The rear of a survey robot's body has a service window, closed by a screwed hatch. Something must keep rain and splashes out between the two.

- Window: 216 wide and 116 high, corners rounded to 4 mm.
- The hatch stands 4 mm off the body's face when its screws are tight.
- Four standoffs of 8.7 mm diameter hold it, centred 122 mm either side of the window's middle. Their threaded bores go right through the body's wall.
- The hatch's flat face ends 8 mm above and below the window, where its edges begin to bend.
- The hatch is 2 mm sheet and must not bow under the sealing force.
- The hatch is opened for service only; the seal stays on the body.

Ten a year.

A closed frame of soft foam seals this gap with little force, which suits a hatch of 2 mm sheet. I cut it in one piece from 6 mm foam sheet, so there are no joints at the corners to leak. Closed to 4 mm, the foam is squeezed by a third.

The frame is 8 mm wide all round. Above and below, that uses the hatch's flat face right up to its bends. At the sides the outer edge lies 116 mm from the middle, and the standoffs begin at 117.65 mm, so the foam passes them with 1.65 mm to spare. The screws stay outside the seal, but their threads open into the body, and water could creep in along them. So each screw gets a removable threadlocker that also seals, fresh each time the hatch is closed.

The inner edge follows the window with the same 4 mm corners, and the outer corners are rounded to 8 mm. The frame is glued to the body, where it stays when the hatch comes off.

CAD program (CadQuery, mm):

```python
"""Drive gasket.

It lies on the body's face at z = 0. x = 0 is the window's middle, and y is the height
over the underside of the body's floor, so the window's middle is at y = 127.
"""

import cadquery as cq

HATCH_HALF = 108
DRIVE_WINDOW = (69, 185)
GASKET_W = 8
GASKET_T = 6


def oblong(x0, x1, y0, y1, r, t):
    """A plate with rounded corners, t thick."""
    return (
        cq.Workplane("XY", origin=((x0 + x1) / 2, (y0 + y1) / 2, 0))
        .rect(x1 - x0, y1 - y0)
        .extrude(t)
        .edges("|Z")
        .fillet(r)
    )


def foam_frame(x0, x1, y0, y1, width, t):
    """A gasket round that opening."""
    gasket = oblong(x0 - width, x1 + width, y0 - width, y1 + width, width, t)
    return gasket.cut(oblong(x0, x1, y0, y1, 4, t))


def make_drive_gasket():
    return foam_frame(-HATCH_HALF, HATCH_HALF, *DRIVE_WINDOW, GASKET_W, GASKET_T)


result = make_drive_gasket()
```
